Cables rise through the middle of a robot's first axis, past an oil-filled reducer. Something must keep oil and cables apart.

Heights are from the lower end of the seat in the base.

- Base: seat 100 mm H7, from 0 to 27 mm. The part stands still in it, and the joint must hold oil.
- A gear sleeve of 102 mm bore turns round it at about 600 rpm, up to a height of 202 mm.
- A shaft seal for 100 mm, fixed in the turning frame, has its lip at 209 to 210 mm. It is pushed on from above during assembly, and turns 170° each way.
- The cables need a passage of at least 85 mm.
- Free height: 250 mm.
- 800 a year.

The sleeve and the seal leave little choice outside: about 100 mm, smooth and round. Drawn C45 tube is turned to length, hardened under the lip and ground outside, because the same surface serves the press fit and the seal lip.

Plain S355 tube is too soft for the seal. It has about 200 HB, and the lip needs at least 45 HRC, about 420 HB; otherwise it wears a groove and lets oil through to the cables. C45 can be hardened that far: the tube is induction hardened to at least 45 HRC from 205 to 215 mm, which reaches 4 mm below the lip and 5 above it, and ground after that.

It is ground to 100.08 mm. That presses it into the base, where retaining compound also seals the joint. The turning sleeve still clears it by almost 1 mm all round. The bore is 90 mm, so the wall is 5 mm, and the cables have more than they need.

The tube is 228 mm long. Its upper end tapers at 15° over 13 mm and is 7 mm smaller at the tip, so the seal's lip slides on without folding back. The taper begins at 215 mm, 5 above the lip, which therefore runs on the full diameter. The other edges have 0.6 mm chamfers.

CAD program (CadQuery, mm):

```python
"""Axis 1 cable tube."""

import math
import cadquery as cq

bore, outside, length = 90, 100, 228
SEAL_LEAD, SEAL_LEAD_ANGLE = 7, 15  # DIN 3760: the nose of a tube is this much smaller, and slips under the lip
TUBE_PRESS = 0.08  # ground, and set with retaining compound
edge = 0.6

lead = SEAL_LEAD / 2
nose = lead / math.tan(math.radians(SEAL_LEAD_ANGLE))
inner, outer = bore / 2, (outside + TUBE_PRESS) / 2

# C45, induction hardened to at least 45 HRC from z = 205 to 215 for the seal's lip, then ground
result = (
    cq.Workplane("XZ")
    .polyline([
        (outer - edge, 0),
        (outer, edge),
        (outer, length - nose),
        (outer - lead, length),
        (inner + edge, length),
        (inner, length - edge),
        (inner, edge),
        (inner + edge, 0),
    ])
    .close()
    .revolve(360, (0, 0), (0, 1))
)
```
